The right hand of a small dancing robot does not move; it just holds props for shows and lessons. Please design its rear part. A front part meets it at the seam plane.

Measure from the wrist's end face, the arm's middle and the seam, in mm. From the wrist comes a tongue 26 wide and 12 long, reaching 1.5 to each side of the seam, with a 0.75 round at its root. It has two 2.4 holes, 8 below the wrist and 9 to each side. Through them, 2.2 x 9.5 tapping screws with 4.2 heads are driven from behind into the front part's posts, which start 1.5 in front of the seam. The forearm's end is 35 wide and reaches 21.8 behind the seam.

Props weigh up to 50 g. Handles up to 25 thick are pushed in from front or back; sticks and cards up to 5 thick go in from the side toward the body. When the robot topples, the hand often lands first. 5,000 a year, indoors, in full view.

With no moving finger, the shape has to do the holding: a C with an opening 26 mm wide and 31 high, which takes the 25 mm handle endways. The mouth toward the body is about 6 mm, enough for sticks and cards yet too narrow for the handle to slip out sideways.

The C alone cages a prop but does not grip it. A 25 mm handle has 1 mm of play across the opening and 6 mm along the arm, and would slide out endways when the arm swings forward or back; a 5 mm stick or card would drop through the mouth when the arm is raised to the side, since the mouth then faces down. So the hand comes with a push-in plug for sticks and cards, and each handle wears two rubber rings.

The plug is soft rubber foam, cut to the opening's outline but 1 mm larger all round: 28 x 33, and 47 deep, with a slit 20 deep in line with the mouth. A 5 mm stick leaves 31 - 5 = 26 mm for 33 mm of foam, a squeeze of 21%. The foam is to press with at least 0.02 N/mm² at that squeeze, so 5 x 47 x 0.02 = 4.7 N on each side of the stick. At a friction of 0.3 this holds 2 x 4.7 x 0.3 = 2.8 N, against the 0.5 N that a prop weighs.

For a handle the plug is taken out. One ring sits on each side of the hand, the second slipped on once the handle is through, so the handle must be at least 47 + 2 x 5 = 57 long. The rings are 38 across and 5 thick; they cannot pass the opening, and they reach past its rounded rim, which is about 31 wide at the hand's faces. With a bore a tenth smaller than a 25 mm handle, a ring of 50 Shore A presses on it with about 0.1 N/mm² over 3.14 x 25 x 5 = 390 mm², which makes 39 N, and holds 39 x 0.3 = 12 N. The handle keeps its play across the opening and can lean, a thin one more, but it stays in the hand.

The part is a PC-ABS moulding with 2 mm walls. It is 44 wide, 58 long and 23.5 deep, so it stands proud of the forearm all round. Hollow fingers, 9 to 11 mm thick outside, keep weight off the arm's end, and rounded edges suit falls and children's hands.

At the wrist a slot 26.4 wide and 1.6 high admits the tongue; its mouth is chamfered to clear the root's round. Two posts bear on the tongue from 1.5 mm behind the seam. Their wells hide the screw heads at the back, and each screw clamps rear part, tongue and front part together.

The part in CadQuery (millimetres):

```python
"""Right claw rear."""

import math
import cadquery as cq

WALL = 2
DRAFT = 1
RIB_DRAFT = 0.6
PLAY = 0.1
CORNER = WALL / 2
CLAW_OUTLINE = [(-22, 0, 3), (-22, -35, 3), (-13, -35, 3), (-13, -16, 11), (13, -16, 11), (13, -47, 13), (-6, -47, 10), (-15, -40, 3), (-21, -47, 3), (-8, -58, 18), (22, -58, 22), (22, 0, 3)]
CLAW_DEPTH = 23.5
TONGUE = 1.5
SMALL = (4.6, 1.7, 2.4, 4.6, 7)
FLOOR = 1.5
CLAW_SCREWS = [(-9, -8), (9, -8)]


def contour(outline, z=0.0, inset=0.0, least=0.3):
    """Lines and arcs round the corners of an outline, drawn in by inset; least is the smallest radius left."""
    corners = []
    for before, (x, y, r), after in zip(outline[-1:] + outline[:-1], outline, outline[1:] + outline[:1]):
        u = cq.Vector(x - before[0], y - before[1], 0).normalized()
        v = cq.Vector(after[0] - x, after[1] - y, 0).normalized()
        turn = math.atan2(u.cross(v).z, u.dot(v))
        inward = cq.Vector(-(u + v).y, (u + v).x, 0).normalized()
        tip = cq.Vector(x, y, z) + inward * (inset / math.cos(turn / 2))
        r = max(r - inset * math.copysign(1, turn), least)
        leg = r * abs(math.tan(turn / 2))
        corners.append((tip - u * leg, tip + inward * math.copysign(r / math.cos(turn / 2) - r, turn), tip + v * leg))
    edges = []
    for (a, b, c), following in zip(corners, corners[1:] + corners[:1]):
        edges.append(cq.Edge.makeThreePointArc(a, b, c))
        edges.append(cq.Edge.makeLine(c, following[0]))
    return cq.Wire.assembleEdges(edges)


def slope(degrees):
    return math.tan(math.radians(degrees))


def prism(outline, z0, z1, inset, edge):
    """An outline drawn from z0 to z1, narrowing by its draft, with the far edge rounded."""
    least = edge + PLAY if inset else 0.3
    solid = cq.Solid.makeLoft(
        [contour(outline, z0, inset, least), contour(outline, z1, inset + (z1 - z0) * slope(DRAFT), least)],
        True,
    )
    return cq.Workplane(obj=solid).edges(">Z").fillet(edge)


def pegs(spots, d, z0, z1):
    """Round pins, d across at z0, that widen toward z1."""
    length = z1 - z0
    cone = cq.Solid.makeCone(d / 2, d / 2 + length * slope(RIB_DRAFT), length)
    return cq.Workplane("XY", origin=(0, 0, z0)).pushPoints(spots).eachpoint(lambda loc: cone.moved(loc), True)


def claw_form(inset=0.0):
    """Half the claw above its parting plane; with inset, the room in it."""
    return prism(CLAW_OUTLINE, -1 if inset else 0, CLAW_DEPTH - inset, inset, max(2.2 - inset, CORNER))


def claw_notch():
    """The slot for the forearm's tongue; its mouth is chamfered to clear the round at the tongue's root."""
    wide, high, flare = 26.4, TONGUE + PLAY, TONGUE / 3
    profile = [(-4, -1), (1, -1), (1, high + flare + 1), (-flare, high), (-4, high)]
    slot = cq.Workplane("XY", origin=(0, -1, -0.3)).rect(wide, 4).extrude(high + 1 + 0.3, taper=3)
    return slot.intersect(cq.Workplane("YZ").polyline(profile).close().extrude(wide, both=True))


# Wells for the screw heads, with a clearance hole in their floor
seat = TONGUE + FLOOR
wells = pegs(CLAW_SCREWS, SMALL[3], seat, CLAW_DEPTH + 1)
clearance = (
    cq.Workplane("XY", origin=(0, 0, -1))
    .pushPoints(CLAW_SCREWS)
    .circle(SMALL[2] / 2)
    .extrude(seat + 2)
)

room = claw_form(WALL).cut(pegs(CLAW_SCREWS, SMALL[4], TONGUE, CLAW_DEPTH))

result = claw_form().cut(room).cut(claw_notch()).cut(wells).cut(clearance)
```
